Two brackets carry a clamp's air cylinder on pivots at its front head. Their outline and thickness must also suit the clamp's central upright. Positions are from the cylinder's pivot, or the upright's arm pivot.

- Steel base: top face 112 mm below, rear edge 15.5 forward.
- Pivots: 12.9 mm steel sleeves, standing 9 mm out of the 74 mm wide head.
- Inner faces 76 mm apart, with 18 mm of base outside each.
- From 16.5 mm behind the axis the cylinder is 82 mm wide. It tilts 4 to 24° down to the rear.
- Load on each: 1.4 kN, rearward and 20° down.
- The upright stands in an 11.8 mm slot. A 15 mm bolt, 40 forward and 40 below, pulls it up with 34 kN. A link eye of 10.5 mm radius sits 39.4 forward and 8 below.
- Spatter, dust and oil.
- 3,000 a year.

The upright's 11.8 mm slot sets the thickness, and the cylinder's place sets the lean. S355 plate is laser cut from 12 mm and ground to 11.5. The upright's bolt then presses with 34,000 / (15 x 11.5) = 197 MPa.

The 55 mm foot ends flush with the base. Above it the plate leans back to the pivot, 15.5 mm further. The cylinder's 1.4 kN passes 120 mm from the foot's centre, so the foot bends at 168,000 / (11.5 x 55² / 6) = 29 MPa.

Outside each plate 6.5 mm of base remains, room for a 6 mm fillet weld. The 13 mm pivot holes are reamed in line after welding, so distortion doesn't shift them.

The rounded tip stays 1.5 mm ahead of the tilting cylinder's wide front face. The notch in the front edge clears the upright's link eye by 1.4 mm. The 14 mm hole at the upright's bolt stays empty.

The part in build123d (millimetres):

```python
"""Cylinder bracket. The origin is the foot's front corner, at mid-thickness; x runs rearward, y up. The cylinder's pivot is at TIP_HOLE."""

from build123d import *

PLATE_T = 11.5
PLATE_W = 55
PLATE_OUTLINE = [(0, 0, 0), (PLATE_W, 0, 0), (PLATE_W, 39, 8), (44, 47, 7), (83.5, 102.5, 16), (83.5, 124.5, 12.5),
                 (63, 124.5, 13), (35, 90, 6), (27, 90, 6), (0, 66, 6)]  # x, y, corner radius
LOW_HOLE, TIP_HOLE = (30.5, 72), (70.5, 112)
SPARE_HOLE_D, TIP_HOLE_D = 14, 13
low_hole_d = SPARE_HOLE_D

with BuildPart() as plate:
    with BuildSketch() as outline:
        Polygon(*[corner[:2] for corner in PLATE_OUTLINE], align=None)
        for x, y, radius in PLATE_OUTLINE:
            if radius:
                fillet(outline.vertices().sort_by_distance((x, y, 0))[0], radius)
    extrude(amount=PLATE_T / 2, both=True)
    with Locations(LOW_HOLE):
        Hole(low_hole_d / 2)
    with Locations(TIP_HOLE):
        Hole(TIP_HOLE_D / 2)

result = plate.part
```
